- Job: takes the drive from a small brushed motor to the propeller gear of a toy quadcopter.
- Distances count from the motor's front face.
- Motor shaft: 1 mm, knurled, 5 mm long. A boss round it, 3 mm across, stands out 0.5 mm.
- Gear wheel: nylon, 60 teeth, module 0.4, 20°, profile shift -0.35, at 14.2 mm centres. Its teeth lie between 2.1 and 4.3 mm.
- The motor is put in place with this part already on it, through a 5.8 mm hole.
- Speed: up to 30,800 rpm. Torque: 1.7 mN m at full throttle, 6.4 mN m if the propeller jams and the current limit fails.
- No grease and no adjustment; its place on the shaft must come right by itself.
- Need: 200,000 a year.

From 14.2 mm centres and a 60-tooth wheel of module 0.4, this gear gets 11 teeth. So few would be undercut at 20°. A profile shift of (17 - 11)/17 = 0.35 avoids that, and it matches the wheel's -0.35. The tips are shortened to 0.8 of a module. The outside is then 5.3 mm, which passes the 5.8 mm hole.

Acetal slides well on nylon without grease, and moulding forms all the teeth at once. Full throttle puts 1.7/2.2 = 0.8 N on them.

The bore is 0.95 mm for a 1 mm shaft, and blind. The pinion is pressed on until its 0.8 mm floor meets the shaft's end, so its place needs no gauge. At 4.5 mm long it reaches from 1.3 to 5.8 mm, which covers the wheel's teeth with room at both sides and clears the motor's boss by 0.8 mm. A chamfer at the mouth starts the shaft straight.

CAD program (OpenSCAD, mm):

```openscad
// Pinion. Its closed end lies on z = 0, 5.8 mm from the motor's front face, and z runs toward the motor.

$fn = 96;

LEAD_IN = 0.3;
MODULE = 0.4;
PINION_TEETH = 11;
PRESSURE_ANGLE = 20;
SHIFT = 0.35;
BACKLASH = 0.08;
PINION_WIDE = 4.5;
PINION_BORE = 0.95;
PINION_FLOOR = 0.8;

ARC_STEPS = 10;
eps = 0.01;

function polar(r, angle) = r * [cos(angle), sin(angle)];
function degrees(radians) = radians * 180 / PI;

// Points of the arc from a through b to c.
function arc(a, b, c) =
    let (
        u = b - a,
        v = c - a,
        centre = a + [v.y * (u * u) - u.y * (v * v), u.x * (v * v) - v.x * (u * u)] / (2 * cross(u, v)),
        p = a - centre,
        q = c - centre,
        first = atan2(p.y, p.x),
        sweep = atan2(cross(p, q), p * q)
    )
    [for (i = [0 : ARC_STEPS]) centre + polar(norm(p), first + sweep * i / ARC_STEPS)];

// The chamfer at the mouth z of a hole that runs down.
module lead_in(d, z, size = LEAD_IN) {
    deep = size + 0.1;
    translate([0, 0, z - deep])
        cylinder(h = deep + eps, r1 = d / 2 + size - deep, r2 = d / 2 + size + eps);
}

// Involute teeth, the first one on +x.
module gear_plan(teeth, shift, addendum = 1.0) {
    pitch = MODULE * teeth / 2;
    base = pitch * cos(PRESSURE_ANGLE);
    root = pitch + MODULE * (shift - 1.25);
    tip = pitch + MODULE * (shift + addendum);
    start = max(base, root);
    step = 360 / teeth;

    function half_tooth(r) =
        let (roll = acos(min(base / r, 1)))
        (90 + degrees(2 * shift * tan(PRESSURE_ANGLE))) / teeth
            - degrees(BACKLASH / 4 / pitch)
            + degrees(tan(PRESSURE_ANGLE)) - PRESSURE_ANGLE
            - degrees(tan(roll)) + roll;

    function flank(at, way, radii) =
        let (p = [for (r = radii) polar(r, at + way * half_tooth(r))])
        arc(p[0], p[1], p[2]);

    middle = (start + tip) / 2;
    half = half_tooth(start);

    polygon([
        for (k = [0 : teeth - 1])
            let (at = k * step)
            each concat(
                flank(at, -1, [start, middle, tip]),
                flank(at, 1, [tip, middle, start]),
                [for (i = [0 : ARC_STEPS]) polar(root, at + half + (step - 2 * half) * i / ARC_STEPS)]
            )
    ]);
}

module pinion() {
    difference() {
        linear_extrude(height = PINION_WIDE)
            gear_plan(PINION_TEETH, SHIFT, 0.8);
        translate([0, 0, PINION_FLOOR])
            cylinder(h = PINION_WIDE - PINION_FLOOR + eps, d = PINION_BORE);
        lead_in(PINION_BORE, PINION_WIDE);
    }
}

pinion();
```
